Design the beam that joins the two wheels on one side of a 10 kg lunar rover to its body pivot. Four a year.

Datum: the pivot axis, at the face of the pivot shaft's flange; z points outward.
- Shaft: flange 36 across, spigot 14.97 × 2.5, four M4 threads 5.5 deep on a 28 circle, and a 10 bore that brings out two 3 mm leads. A fixed housing, 56 across, ends at z −1.
- Wheel drives: axes 135 ahead and behind, 40 below. They seat at z 17 with a 52 flange, a 35.96 × 2 pilot and four M3 threads on a 44 circle. The motor's end, 22 across, reaches in to z 10.
- Stop: a fixed 4 mm pin, 23 above the pivot, ends at z 3. Travel is ±18°.
- Each lead runs to its drive, with a 22 × 7 × 4 plug on the way and, under the drive's flange, a rubber seal made for a channel 9 wide and 12 deep.

Each wheel bears 28 N, 65 outside the drive's seat. At 20 g each wheel and drive pulls 200 N. Expect dust and vacuum.

The axles lie below the pivot, so the beam is a flat inverted V, 17 thick to suit the two seats. It is milled from 7075 plate and hollowed from the outer side, which also opens it for laying in the leads.

The bosses have radii of 32 at the pivot and 26 at the drives, and tapered arms join them. Each arm is a trough with a 1.5 skin and walls of about 2. At the pivot a recess leaves a 3 web: M4 × 8 screws then reach 5 into the shaft, and the stop pin ends flush in its arc slot.

A channel 9 wide, with its floor at 5, links the pivot recess, trough and drive bore. The plug lies in the trough, and the drive's flange squeezes the seal.

Up or down, the 200 N pull acts in the beam's plane, where the arm is over 50 deep and stiff, with the side walls as its flanges. Its weak side is twist: 28 N, 74 off the beam's mid-plane, gives 2.1 N m on an open trough. At 20 g the 200 N, taken as far out, gives 14.8 N m. The trough's torsion constant is (57 × 1.5³ + 2 × 15.5 × 2³) / 3 = 147 mm⁴, so its walls see 14 800 × 2 / 147 = 201 MPa in shear, even if its ends give no help. 7075-T6 yields in shear near 290 MPa, so it holds. I accept that for the access, and wheel lean under load is to be measured.

The part in CadQuery (millimetres):

```python
"""Rocker. An inverted V, milled hollow from its outer side; the drive leads and their plugs lie in its channels."""

import math
import cadquery as cq

RIM_D = 200
GROUSER_H = 15
WHEEL_Y = 135
AXLE_Z = RIM_D / 2 + GROUSER_H
DRIVE_PCD = 44
DRIVE_PILOT = 36
PIVOT_Z, ROCKER_T, ROCKER_WEB, ROCKER_BOSS, ROCKER_END, ROCKER_WALL = 155, 17, 3, 32, 26, 2
DROP = PIVOT_Z - AXLE_Z
ROCKER_SWING, STOP_R, STOP_D = 18, 23, 4
SHAFT_PCD = 28
CHANNEL_W = 9
CHANNEL_FLOOR = 5
CLEAR = {2: 2.4, 2.5: 2.9, 3: 3.4, 4: 4.5, 5: 5.5}


def polar(r, angle):
    return r * math.cos(math.radians(angle)), r * math.sin(math.radians(angle))


def circle_of(pcd, count, start=0):
    return [polar(pcd / 2, start + 360 * k / count) for k in range(count)]


def around(centre, spots):
    return [(centre[0] + x, centre[1] + y) for x, y in spots]


def pin_slot(r, pin, start, end, depth):
    """The arc slot in which a stop pin runs from one angle to the other."""
    play = math.degrees(0.2 / r)
    start, end, half = start + play, end - play, (pin + 0.4) / 2
    middle = (start + end) / 2
    start_cap = around(polar(r, start), [polar(half, start - 90)])[0]
    end_cap = around(polar(r, end), [polar(half, end + 90)])[0]
    return (
        cq.Workplane("XY")
        .moveTo(*polar(r + half, start))
        .threePointArc(polar(r + half, middle), polar(r + half, end))
        .threePointArc(end_cap, polar(r - half, end))
        .threePointArc(polar(r - half, middle), polar(r - half, start))
        .threePointArc(start_cap, polar(r + half, start))
        .close()
        .extrude(depth)
    )


ROCKER_ENDS = [(-WHEEL_Y, -DROP), (WHEEL_Y, -DROP)]
ROCKER_REACH, ROCKER_SLOPE, ROCKER_SKIN = math.hypot(WHEEL_Y, DROP), math.degrees(math.atan2(DROP, WHEEL_Y)), 1.5
ROCKER_ARMS = [-ROCKER_SLOPE, 180 + ROCKER_SLOPE]

reach, arms = ROCKER_REACH, ROCKER_ARMS
taper = math.degrees(math.asin((ROCKER_BOSS - ROCKER_END) / reach))

# The arms' edges are tangent to the boss and to the ends
upper, lower = 90 - taper - ROCKER_SLOPE, -90 + taper - ROCKER_SLOPE
boss = polar(ROCKER_BOSS, upper)
right = around(ROCKER_ENDS[1], [polar(ROCKER_END, a) for a in (upper, -ROCKER_SLOPE, lower)])
left = [(-x, y) for x, y in reversed(right)]
crotch = (0, -ROCKER_BOSS / math.cos(math.radians(ROCKER_SLOPE - taper)))

rocker = (
    cq.Workplane("XY")
    .moveTo(*boss)
    .lineTo(*right[0])
    .threePointArc(right[1], right[2])
    .lineTo(*crotch)
    .lineTo(*left[0])
    .threePointArc(left[1], left[2])
    .lineTo(-boss[0], boss[1])
    .threePointArc((0, ROCKER_BOSS), boss)
    .close()
    .extrude(ROCKER_T)
    .edges("|Z")
    .edges(cq.selectors.NearestToPointSelector((*crotch, ROCKER_T / 2)))
    .fillet(30)
)

# Drive pilots with their lead-in, then the boss pocket
rocker = (
    rocker.copyWorkplane(cq.Workplane("XY", origin=(0, 0, ROCKER_T)))
    .pushPoints(ROCKER_ENDS)
    .circle(DRIVE_PILOT / 2)
    .cutBlind(-(ROCKER_T - 2))
    .faces(">Z")
    .edges("%CIRCLE")
    .edges(cq.selectors.RadiusNthSelector(0))
    .chamfer(0.3)
    .copyWorkplane(cq.Workplane("XY", origin=(0, 0, ROCKER_T)))
    .circle(ROCKER_BOSS - 3)
    .cutBlind(-(ROCKER_T - ROCKER_WEB))
)

# Arm pockets and lead channels
near, far = 35, reach - 28
boss_x, boss_y = polar(ROCKER_BOSS, 90 - taper)
wide = [boss_y - ROCKER_WALL - (s - boss_x) * math.tan(math.radians(taper)) for s in (near, far)]
pocket = (
    cq.Workplane("XY", origin=(0, 0, ROCKER_SKIN))
    .polyline([(near, -wide[0]), (far, -wide[1]), (far, wide[1]), (near, wide[0])])
    .close()
    .extrude(ROCKER_T)
    .edges("|Z")
    .fillet(6)
)
channel = cq.Workplane("XY", origin=(reach / 2, 0, CHANNEL_FLOOR)).box(
    reach - 20, CHANNEL_W, ROCKER_T, centered=(True, True, False)
)
for arm in arms:
    rocker = rocker.cut(pocket.rotate((0, 0, 0), (0, 0, 1), arm))
    rocker = rocker.cut(channel.rotate((0, 0, 0), (0, 0, 1), arm))

# Shaft and drive screw holes
holes = cq.Workplane("XY").circle(15 / 2).extrude(ROCKER_WEB)
rocker = rocker.cut(holes)
rocker = rocker.cut(
    cq.Workplane("XY").pushPoints(circle_of(SHAFT_PCD, 4, 45)).circle(CLEAR[4] / 2).extrude(ROCKER_WEB)
)
for centre in ROCKER_ENDS:
    rocker = rocker.cut(
        cq.Workplane("XY")
        .pushPoints(around(centre, circle_of(DRIVE_PCD, 4, 45)))
        .circle(CLEAR[3] / 2)
        .extrude(ROCKER_T)
    )
rocker = rocker.cut(pin_slot(STOP_R, STOP_D, 90 - ROCKER_SWING, 90 + ROCKER_SWING, ROCKER_WEB))

result = rocker
```
